A small ball-screw motor works inside a gripper's split body. This part ties the motor to that body and passes on its thrust. Datum: the motor's front face, on the screw's axis.

- Motor: 22 mm across, with a pilot 8.96 mm across and 2 mm high, and two M2.5 threads, 9 mm either side of the axis.
- A nut 12 mm across is already on the screw in front of the motor, and can't be taken off.
- Body: two aluminium halves form a pocket 32.4 x 22.1 mm and 4.1 mm deep, with 2 mm corner radii. Its front wall has an opening of 24 x 19.2 mm, its rear wall one 23 mm wide.
- Thrust: 1,000 N at peak, mostly toward the front.
- 60 a year.

The nut blocks the front, so a plate with a closed hole could never be fitted. This one has a slot 9 mm wide, open to one side, and slides in between nut and motor. The slot's round end centres on the 8.96 mm pilot.

It measures 28 x 22 x 4 mm. The 22 mm fills the pocket with 0.1 mm of play and keeps the motor from turning. The 28 mm reaches past the openings in both walls and stays clear of the pocket's round corners.

Under forward thrust the motor's face presses the plate against the front wall, on about 140 mm² round the opening: 1,000 / 140 = 7 MPa. The two screws then carry only the motor's torque. They take thrust only when the motor pushes back.

Their heads are countersunk, so the front stays flat against the wall and clear of the nut. Bending asks more of the plate than that pressure, as most of the motor's face lies over the opening. Take each leg beside the slot as a beam across the 19.2 mm, with 500 N spread along it: 500 x 19.2 / 8 = 1,200 N mm. At the countersink 9.5 - 6.1 = 3.4 mm of the leg's width is left, which gives 1,200 / (3.4 x 4² / 6) = 130 MPa. Aluminium 6061-T6 yields at about 275 MPa, so it holds with a factor of two. The piece is milled from bar, since the slot, two holes and four edges take minutes at 60 a year.

The model, in OpenSCAD:

```openscad
// Motor plate.

$fn = 96;

SCREW = 2.5;
CLEAR = 2.9;
SINK_HEAD = 2.24;  // ISO 10642, times the thread
SUNK = 0.25;  // countersunk heads lie this far under the surface
DRIVE_SCREW_X = 9;
PLATE = [28, 22, 4];
SLOT_WIDTH = 9;
eps = 0.01;

// Screw hole going down from the origin, with a 90 degree countersink.
module countersunk(d, depth) {
    head_r = SINK_HEAD * d / 2 + SUNK;

    translate([0, 0, -depth - eps])
        cylinder(h = depth + 2 * eps, d = CLEAR);
    translate([0, 0, -head_r])
        cylinder(h = head_r + eps, r1 = 0, r2 = head_r + eps);
}

difference() {
    translate([-PLATE.x / 2, -PLATE.y / 2, 0])
        cube(PLATE);

    // it slides in behind the nut
    translate([0, 0, -eps])
        linear_extrude(PLATE.z + 2 * eps)
            hull()
                for (y = [0, PLATE.y])
                    translate([0, y])
                        circle(d = SLOT_WIDTH);

    for (x = [-DRIVE_SCREW_X, DRIVE_SCREW_X])
        translate([x, 0, PLATE.z])
            countersunk(SCREW, PLATE.z);
}
```
